A small robot's forearm has two upright sides, 3 mm thick and 35 mm apart inside. This cross plate closes their front end and holds the gripper. Taking the plate's centre as datum, each side has a slot 15.15 mm tall and 3.05 mm wide, centred on the plate's height. The gripper's base is a level 3 mm sheet with two tabs, 11 mm wide and centred 9.5 mm left and right, and an M3 screw pulls it on at the centre.

When that base touches the forearm's sides, it still stands 0.2 mm off this plate. The finished joint must have no play fore and aft, though learners take it apart every term. The sides are 30 mm tall. Make 400 a year.

The 0.2 mm gap can do useful work if this plate is the spring. Tightening the screw bends the plate forward by that much over a span of about 38 mm: 48 × 3,000 × 42 × 0.2 / 38³ = 22 N. Both end tabs are then held against the front of their slots. The bending stress is about 7 MPa, low enough for acrylic to hold for long.

The plate is laser-cut from 3 mm acrylic, 35 mm wide between shoulders and 22 mm tall. Its 15 mm end tabs pass through the sides, and the 3.5 mm shoulders above and below them set the sides' spacing. The tabs' corners are chamfered 0.5 mm to find the slots.

The gripper's slots are 11.15 × 3.05 mm, cut to the measured sheet, and leave 9.5 mm of plate above and below. The screw hole is 3.4 mm.

CAD program (CadQuery, mm):

```python
"""End plate."""

import cadquery as cq

T = 3  # acrylic sheet: this plate, the forearm's sides and the gripper's base
SNUG_T, SNUG_L = 0.05, 0.15  # play across and along the tabs that carry the gripper; their slots are cut to the measured sheet
LEAD_IN = 0.5
M3_HOLE = 3.4
FORE_GAP = 35
END_H = 22
END_TAB = 15
PALM_TAB, PALM_TAB_PITCH = 11, 19

# Stands out at both ends, through one sheet each
tabs = (
    cq.Workplane("XY")
    .box(FORE_GAP + 2 * T, END_TAB, T, centered=(True, True, False))
    .edges("|Z")
    .chamfer(LEAD_IN)
)

plate = (
    cq.Workplane("XY")
    .box(FORE_GAP, END_H, T, centered=(True, True, False))
    .union(tabs)
    .faces(">Z")
    .workplane(origin=(0, 0, T))
    .hole(M3_HOLE)  # for the screw of the palm, which is the gripper's base
    .rarray(PALM_TAB_PITCH, 1, 2, 1)
    .rect(PALM_TAB + SNUG_L, T + SNUG_T)
    .cutThruAll()
)

result = plate
```
